Sun, showers, 50 N on the back and 50 N sideways on a rotor guard are what the upper half of this quadcopter's airframe must stand, at 200 a year. Taking the rotors' middle on the seam as datum, x aft and z up, the nylon frame below has rings 81 mm inside and 93 mm outside at (±49, ±61) mm, each with three M2 screws on a 43.5 mm radius in slots 2.4 mm wide that run from there 0.4% outward from the datum, though shell and frame may mismatch by 0.8%, and 3 mm high pegs at (0, ±61). Room is needed for a board stack 28.4 mm high at x −48 and an 18 × 18 × 7 mm satellite receiver at x 82; the battery tray's front wall, 18.4 mm high at x −13.6, must be continued upward so that cooling air passes only toward the stack's top, and a camera pod hangs by M2 screws at (−84.1, ±19.6).

ASA stands sunlight, and a filament print needs no mould. The shell is printed upright on its seam, so only the fuselage's roof, with the ribs and the air wall that hang from it, needs support. The channels in the rings are 3.6 mm wide and can be bridged.

The flat back lies at 33.4 mm, which leaves 3.8 mm over the stack inside a 1.2 mm roof. From there one hollow sweep runs down to about 6.5 mm at the rings' outer edge, which keeps the guards light. Two ribs, 4 mm deep, stiffen the roof near its middle, where a hand presses.

ASA shrinks as it cools, so the plan is drawn 0.4% large, half of the mismatch allowed. The frame's slots are too short for all of it: at 0.8% the furthest screws, 113 mm from the middle, come 0.90 mm inward, and slot and clearance take 0.65 mm. The slots must run 0.3 mm further toward the middle before the frame is made. Screws enter heat-set inserts from below, and the top stays closed to rain. The air wall starts 0.3 mm above the tray's and has a window 30 mm wide, up to z 27.

CAD program (FreeCAD, mm):

```python
"""Shell."""

import math
import FreeCAD as App
import Part
from FreeCAD import Vector

ROTOR_X, ROTOR_Y = 49, 61
BORE, RING = 81, 93
WEB, WEB_R = 5.2, 2.5  # the bridge between a front and a rear ring
POCKET_Y, POCKET_R = 24.5, 3.5
ROTORS = [(-ROTOR_X, -ROTOR_Y), (ROTOR_X, -ROTOR_Y), (ROTOR_X, ROTOR_Y), (-ROTOR_X, ROTOR_Y)]
BACK_Z, BACK_HALF = 33.4, 16.7
FLANK = [(BACK_HALF, BACK_Z), (27.5, 26.4), (43, 19.6), (61, 13.6), (85, 8.4), (110, 6.5)]  # y, z
NOSE_X, NOSE_HALF, NOSE_Z, BROW_X, NOSE_CHEEK = -112, 18.5, 17.5, -87.5, 34
TAIL_X, TAIL_CHEEK = 105, 45
ROOT_R, CORNER_R, EDGE_R, SEAM_CHAMFER = 7, 2, 0.8, 0.4
NOSE_FACET = App.Placement(Vector(BROW_X, 0, BACK_Z), App.Rotation(Vector(0, 0, 1), Vector(NOSE_Z - BACK_Z, 0, BROW_X - NOSE_X)))
WALL = 1.6  # the camera pod's flange
THIN = 1.2
FLANK_T = 1.4  # measured upright
ROOF_Z = BACK_Z - THIN
NOZZLE_W, NOZZLE_Z = 30, 27  # the window that aims the cooling air at the video board
ROOF_RIB_XS, ROOF_RIB_H = (-1, 14), 4
SHRINK = 0.008
ALLOWANCE = SHRINK / 2
FRAME_X, FRAME_T = -79, 4.6  # its front end, and the depth of the lower rings
KEEL_Z, KEEL_TOP_HALF, KEEL_HALF = -15.6, 20, 26
KEEL_FLARE = math.degrees(math.atan2(KEEL_HALF - KEEL_TOP_HALF, -KEEL_Z - FRAME_T))
KEEL_INSIDE = KEEL_TOP_HALF - THIN / math.cos(math.radians(KEEL_FLARE))
PLAY = 0.3
POD_X = -110
POD_FRONT_HALF = 17
POD_SHOULDER_X = -95
POD_HALF = 25
POD_END_X = FRAME_X - 1  # it hangs on the shell, and moves aft as that shrinks
POD_TUBE_D = 7.8
INSERT_D = 3
INSERT_HOLE = 5
BOSS_D = 6
SCREW_ANGLES = [(43, 163, 283), (135, 239, 359), (217, 337, 97), (317, 77, 197)]  # of each ring's three screws, in the order of ROTORS
PEG_HOLE = 2.9
PEG_H = 3
WEBS = [(0, -ROTOR_Y), (0, ROTOR_Y)]
POD_SCREWS = [(POD_END_X - 4.1, side * 19.6) for side in (-1, 1)]
POD_EAR_X = POD_SCREWS[0][0] - POD_TUBE_D / 2 - 1
BATTERY_X = 20.5
BATTERY_Z = -13
BATTERY = (62, 30, 28)
BATTERY_TOP = BATTERY_Z + BATTERY[2]
FOAM = (50, 24, 3)
FOAM_SQUEEZE = 0.8
BUFFER, BUFFER_SQUEEZE = (14, 28, FOAM[2]), 0.5  # on the tray's end walls; they bear on the cells' body
BAY_X, BAY = BATTERY_X, (BATTERY[0] + 2 * (BUFFER[2] - BUFFER_SQUEEZE), 2 * KEEL_INSIDE)  # takes a pack 1 longer and 2 wider, with its strap
TRAY_Z = BATTERY_TOP + FOAM[2] - FOAM_SQUEEZE
TRAY_TOP = TRAY_Z + THIN
BAFFLE_X = BAY_X - (BAY[0] + THIN) / 2


def tan(degrees):
    return math.tan(math.radians(degrees))


def polar(radius, degrees, about=(0, 0)):
    return about[0] + radius * math.cos(math.radians(degrees)), about[1] + radius * math.sin(math.radians(degrees))


def level(z):
    return App.Placement(Vector(0, 0, z), App.Rotation())


def mirrored(half):
    """A closed outline from its half on the -y side."""
    return [*half, *[(x, -y) for x, y in reversed(half)]]


def with_allowance(points):
    return [(x * (1 + ALLOWANCE), y * (1 + ALLOWANCE)) for x, y in points]


RING_SCREWS = [polar((BORE + RING) / 4, angle, centre) for centre, angles in zip(ROTORS, SCREW_ANGLES) for angle in angles]
FRAME_SCREWS = with_allowance(RING_SCREWS)


def toward(start, end, distance):
    return start + (end - start).normalize() * distance


def bend(centre, radius, start, end):
    """Start, middle and end of an arc of less than half a turn."""
    return [(p.x, p.y) for p in (start, toward(centre, (start + end) * 0.5, radius), end)]


def arc_wire(points):
    """A closed wire of arcs through three points each, with lines across the gaps."""
    points = [Vector(x, y, 0) for x, y in points]
    edges = []
    for i in range(0, len(points), 3):
        start, middle, end = points[i:i + 3]
        if points[i - 1].distanceToPoint(start) > 1e-6:
            edges.append(Part.makeLine(points[i - 1], start))
        edges.append(Part.Arc(start, middle, end).toShape())
    return Part.Wire(edges)


def web_bend_centre(rotor, side):
    rise = WEB / 2 + WEB_R
    return rotor + Vector(math.sqrt((RING / 2 + WEB_R) ** 2 - rise ** 2), side * rise, 0)


def outline_quarter(reach, half, cheek):
    """The arcs from the nose to the web, around the first rotor."""
    rotor = Vector(-ROTOR_X, -ROTOR_Y, 0)
    tip = Vector(-reach, -half, 0)
    angle = math.radians(cheek)
    along = Vector(math.cos(angle), -math.sin(angle), 0)
    out = Vector(-math.sin(angle), -math.cos(angle), 0)

    trim = CORNER_R * tan((90 - cheek) / 2)
    corner = bend(tip + Vector(CORNER_R, trim, 0), CORNER_R, tip + Vector(0, trim, 0), tip + along * trim)

    start = tip + out * ROOT_R - rotor
    b = start.dot(along)
    run = -b - math.sqrt(b ** 2 - start.dot(start) + (RING / 2 + ROOT_R) ** 2)
    root_centre = tip + out * ROOT_R + along * run
    root = bend(root_centre, ROOT_R, tip + along * run, toward(rotor, root_centre, RING / 2))

    web_centre = web_bend_centre(rotor, -1)
    web = bend(web_centre, WEB_R, toward(rotor, web_centre, RING / 2), web_centre + Vector(0, WEB_R, 0))
    ring = [root[-1], (-ROTOR_X, -ROTOR_Y - RING / 2), web[0]]
    return corner + root + ring + web


def airframe_outline():
    """Fuselage, rings and webs from above."""
    nose = outline_quarter(-NOSE_X, NOSE_HALF, NOSE_CHEEK)
    tail = outline_quarter(TAIL_X, BACK_HALF, TAIL_CHEEK)
    return mirrored(nose + [(-x, y) for x, y in reversed(tail)])


def airframe_pockets():
    """The openings between the fuselage, the rings and the webs."""
    rotor = Vector(-ROTOR_X, -ROTOR_Y, 0)
    rise = ROTOR_Y - POCKET_Y - POCKET_R
    pocket_centre = rotor + Vector(math.sqrt((RING / 2 + POCKET_R) ** 2 - rise ** 2), rise, 0)
    web_centre = web_bend_centre(rotor, 1)
    on_ring = [toward(rotor, centre, RING / 2) for centre in (pocket_centre, web_centre)]
    half = bend(pocket_centre, POCKET_R, pocket_centre + Vector(0, POCKET_R, 0), on_ring[0])
    half += bend(rotor, RING / 2, on_ring[0], on_ring[1])
    half += bend(web_centre, WEB_R, on_ring[1], web_centre - Vector(0, WEB_R, 0))
    pocket = half + [(-x, y) for x, y in reversed(half)]
    return [pocket, [(x, -y) for x, y in pocket]]


def posts(points, radius, height):
    return [Part.makeCylinder(radius, height, Vector(x, y, 0)) for x, y in points]


def block(x, z, length, width, height):
    """A box from x aft and from z up, centred across the craft."""
    return Part.makeBox(length, width, height, Vector(x, -width / 2, z))


def space_above(plane, depth=0):
    """All that lies above a plane, or above a depth under it."""
    space = Part.makeBox(400, 400, 100, Vector(-200, -200, -depth))
    space.Placement = plane
    return space


def shell_prism(height, wall=0):
    """The plan of the shell, or the room inside its walls, as an upright prism."""
    outline = Part.Face(arc_wire(with_allowance(airframe_outline())))
    pockets = [Part.Face(arc_wire(with_allowance(points))) for points in airframe_pockets()]
    if wall:
        outline = outline.makeOffset2D(-wall)
        pockets = [pocket.makeOffset2D(wall) for pocket in pockets]
    up = Vector(0, 0, height)
    openings = [pocket.extrude(up) for pocket in pockets]
    openings += posts(with_allowance(ROTORS), BORE / 2 * (1 + ALLOWANCE) + wall, height)
    return outline.extrude(up).cut(openings)


def flank_body(drop, reach):
    """The section across the craft: a hollow sweep down to each side, from a crown that the flat back is cut from."""
    right = [Vector(0, y, z - drop) for y, z in FLANK]
    left = [Vector(0, -p.y, p.z) for p in right]
    splines = []
    for points in (right, left):
        curve = Part.BSplineCurve()
        curve.interpolate(points)
        splines.append(curve.toShape())
    slope = splines[0].tangentAt(splines[0].FirstParameter)
    crown_h = BACK_HALF * math.tan(math.atan2(-slope.z, slope.y) / 2)
    crown = Part.Arc(left[0], Vector(0, 0, right[0].z + crown_h), right[0]).toShape()
    base = Part.makePolygon([right[-1], Vector(0, right[-1].y, -1), Vector(0, left[-1].y, -1), left[-1]])
    section = Part.Face(Part.Wire([splines[0], *base.Edges, splines[1], crown]))
    return section.extrude(Vector(reach, 0, 0)).fuse(section.extrude(Vector(-reach, 0, 0))).removeSplitter()


def pod_plan(inset):
    points = mirrored([(POD_X, -POD_FRONT_HALF), (POD_SHOULDER_X, -POD_HALF), (POD_END_X, -POD_HALF)])
    plan = Part.Face(Part.makePolygon([Vector(x, y, 0) for x, y in points + points[:1]]))
    return plan.makeOffset2D(-inset)


def rim_edges(shape):
    """The edges where an upward face meets a wall."""
    edges = []
    for f in shape.Faces:
        u0, u1, v0, v1 = f.ParameterRange
        if f.normalAt((u0 + u1) / 2, (v0 + v1) / 2).z > 0.3:
            edges.extend(f.Edges)
    return [e for e in edges if sum(e.isSame(other) for other in edges) == 1]


room = shell_prism(BACK_Z, THIN).cut(posts(WEBS, WEB, BACK_Z))  # clear of the solid webs
room = room.common(flank_body(FLANK_T, -NOSE_X))
room = room.cut(space_above(level(ROOF_Z)))
room = room.cut(space_above(NOSE_FACET, THIN))

# the wall above the tray's, with the nozzle in it
baffle = block(BAFFLE_X - THIN / 2, TRAY_TOP + PLAY, THIN, 2 * POCKET_Y + THIN, BACK_Z)
baffle = baffle.cut(block(BAFFLE_X - THIN / 2, TRAY_TOP + PLAY, THIN, NOZZLE_W, NOZZLE_Z - TRAY_TOP - PLAY))
room = room.cut(baffle)
room = room.cut([block(x - THIN / 2, ROOF_Z - ROOF_RIB_H, THIN, 2 * POCKET_Y, 2 * ROOF_RIB_H) for x in ROOF_RIB_XS])

# the flange that carries the camera pod, with an ear for each screw
flange = block(NOSE_X, 0, FRAME_X - NOSE_X, 2 * (ROTOR_Y - RING / 4), WALL)
flange = flange.cut(pod_plan(WALL - PLAY).extrude(Vector(0, 0, WALL)))
flange = flange.fuse(block(POD_EAR_X, 0, FRAME_X - POD_EAR_X, 2 * POD_HALF, WALL))
flange = flange.cut(block(POD_EAR_X, 0, FRAME_X - POD_EAR_X, 2 * POD_SCREWS[1][1] - POD_TUBE_D, WALL)).removeSplitter()
room = room.cut(flange)
room = room.cut(posts(FRAME_SCREWS + POD_SCREWS, BOSS_D / 2, INSERT_HOLE + THIN))

shell = shell_prism(2 * BACK_Z).common(flank_body(0, 1 - NOSE_X))
shell = shell.cut(space_above(NOSE_FACET))
shell = shell.makeFillet(EDGE_R, rim_edges(shell))
shell = shell.cut(space_above(level(BACK_Z)))
shell = shell.makeChamfer(SEAM_CHAMFER, [e for e in shell.Edges if abs(e.CenterOfMass.z) < 0.001])
shell = shell.cut(room)
shell = shell.cut(posts(FRAME_SCREWS + POD_SCREWS, INSERT_D / 2, INSERT_HOLE))  # for heat-set inserts that enter from below
shell = shell.cut(posts(with_allowance(WEBS), PEG_HOLE / 2, PEG_H + 1))

result = shell
Part.show(result)
```
